In a pool cleaner, this nut ties an inner tube to the sleeve around it. Datum: the sleeve's end face, positive toward the outlet.

- Tube: 38 mm shoulder facing the nut at −3; above it a thread 34.5 mm outside, 31.7 at the root, pitch 3, up to +14.
- The nut comes on from the outlet end, over four fins at 90 degrees, 37.9 mm across and 2 mm thick. Nothing else there exceeds 31.7 mm.
- Sleeve bore: 49.8 mm.
- Body: bore 54.6 mm; four stop ribs, 1.6 mm thick, end at +2.7, from 24.2 mm radius outward.
- A securing clip needs a face at +14.
- Water must breathe through between tube and sleeve: 300 mm² or more.
- Suction pushes the shoulder toward the outlet with 35 N; the stop ribs take it.
- The mould can't unscrew. 40,000 a year.

The thread decides the design. Several internal turns would need an unscrewing core, so this nut has one turn. Two mould halves can meet on its crest.

Four grooves, 3.4 mm wide at the narrow end, pass the tube's fins and part that turn into four lands. The crests stand at 32.2 mm, 0.25 mm a side clear of everything but the fins. Tightened on the shoulder, one turn is enough, because suction loads the shoulder and not the thread.

A flange, 52.4 mm across and 2.5 mm thick, lies between sleeve and stop ribs with 0.2 mm of play. A 49.4 mm spigot centres it in the sleeve. Flange and hub are joined only by twelve ribs about 1.9 mm thick, and the windows between them leave about 330 mm² for the water.

ABS is stiff enough here and moulds to size.

The model, in build123d:

```python
"""Cassette nut. z runs along the tube toward the outlet; the sleeve's end face, the brief's datum, lies at z = 167."""

import functools
import math
from build123d import *

DRAFT, SHUT_OFF = math.tan(math.radians(0.6)), math.tan(math.radians(3))
BODY_STEP = (31.5, 167)
GUIDE_R = 19.3
THREAD_D, THREAD_PITCH, THREAD_FROM, THREAD_TO = 35, 3, 164, 181
THREAD_DEPTH, THREAD_FLANK, THREAD_PLAY, THREAD_START = 1.4, math.tan(math.radians(15)), 0.25, 166.5
SLEEVE_MOUTH_R = 24.9
NUT_R, NUT_FLANGE_T, NUT_HUB_R, NUT_RIBS, NUT_RIB_T = 26.2, 2.5, 19.7, 12, 1.6
NUT_GROOVE_W, NUT_WINDOW_R = 3.4, 23.2
THREAD_CREST_R = THREAD_D / 2 - THREAD_PLAY
THREAD_ROOT_R = THREAD_CREST_R - THREAD_DEPTH
NUT_BORE_R, NUT_TURN_Z = THREAD_D / 2, THREAD_START + THREAD_PITCH + THREAD_PLAY / 2 - 0.02


def outline(points, plane=Plane.XZ):
    """A face through corner points. A third number rounds that corner; a point given as a list is the middle of an arc."""
    with BuildSketch(plane, mode=Mode.PRIVATE) as sketch:
        with BuildLine():
            ring = [tuple(point[:2]) for point in (*points, points[0])]
            for k, point in enumerate(points):
                if isinstance(point, list):
                    ThreePointArc(*ring[k - 1:k + 2])
                elif not isinstance(points[(k + 1) % len(points)], list):
                    Line(*ring[k:k + 2])
        make_face()
        for x, y, radius in (point for point in points if len(point) == 3):
            fillet(sketch.vertices().sort_by_distance((x, y, 0))[0], radius)
    return sketch.sketch


def turned(points):
    """A solid of revolution about z through (radius, z) points."""
    with BuildPart(mode=Mode.PRIVATE) as part:
        revolve(outline(points), Axis.Z)
    return part.part


def thread_turn(inner, outer, z, play=0):
    """One turn of the thread's groove between two radii, from +y at the height z. Less the play, it is the ridge of the nut."""
    pitch_r = THREAD_ROOT_R + THREAD_DEPTH / 2
    low, high = (THREAD_PITCH / 4 + 0.05 + (r - pitch_r) * THREAD_FLANK - play / 2 for r in (inner, outer))
    with BuildPart(mode=Mode.PRIVATE) as turn:
        with BuildLine():
            Helix(THREAD_PITCH, THREAD_PITCH, pitch_r, center=(0, 0, z))
        sweep(outline([(inner, z - low), (outer, z - high), (outer, z + high), (inner, z + low)]), is_frenet=True)
    return Rot(0, 0, 90) * turn.part


def nut_grooves():
    """Four grooves that pass the fins of the inner tube, and part the nut's one turn of thread into four lands."""
    with BuildPart(mode=Mode.PRIVATE) as grooves:
        for turn in (0, 90):
            for z in (THREAD_FROM, THREAD_TO):
                with BuildSketch(Plane.XY.offset(z)):
                    Rectangle(2 * (GUIDE_R + (THREAD_TO - z) * DRAFT), NUT_GROOVE_W + 2 * (THREAD_TO - z) * SHUT_OFF, rotation=turn)
            loft()
    return grooves.part


def nut_rib(thick, edge):
    """A drafted rib on the hub of the nut, out to an edge of (radius, z) points."""
    with BuildPart(mode=Mode.PRIVATE) as rib:
        for out, z in edge:
            half = thick / 2 + (THREAD_TO - z) * DRAFT
            add(outline([(NUT_HUB_R - 1, -half), (out, -half), (out, half), (NUT_HUB_R - 1, half)], Plane.XY.offset(z)))
        loft(ruled=True)
    return rib.part


@functools.cache
def make_nut():
    low, seat = THREAD_FROM, BODY_STEP[1]
    deck, spigot = seat + NUT_FLANGE_T, SLEEVE_MOUTH_R - 0.2
    with BuildPart() as nut:
        add(turned([(NUT_BORE_R + 0.3, low), (NUT_HUB_R + (THREAD_TO - low) * DRAFT, low), (NUT_HUB_R, THREAD_TO), (NUT_BORE_R + 0.15, THREAD_TO),
                    (NUT_BORE_R, NUT_TURN_Z + THREAD_PITCH / 2), (NUT_BORE_R + 0.1, low + 0.3)]))
        # one full turn of thread, which leaves its mould without unscrewing
        add(thread_turn(THREAD_ROOT_R + THREAD_PLAY, NUT_BORE_R + 0.5, NUT_TURN_Z, THREAD_PLAY))
        # The flange hangs on the ribs alone. Through the windows between them (330 mm2) the space between tube and sleeve breathes.
        add(turned([(NUT_WINDOW_R - 0.1, low), (spigot - 0.4, low), (spigot, seat), (NUT_R, seat), (NUT_R - 0.03, deck, 0.5),
                    (NUT_WINDOW_R + 0.1, deck)]))
        with PolarLocations(0, NUT_RIBS):
            add(nut_rib(NUT_RIB_T, [(NUT_WINDOW_R + 0.5, low), (NUT_WINDOW_R + 0.5, deck), (GUIDE_R + 2, THREAD_TO)]))
        with PolarLocations(0, 4):
            add(nut_rib(NUT_GROOVE_W + 3.6, [(GUIDE_R + 1.8, low), (GUIDE_R + 1.6, THREAD_TO)]))
        add(nut_grooves(), mode=Mode.SUBTRACT)
    return nut.part


result = make_nut()
```
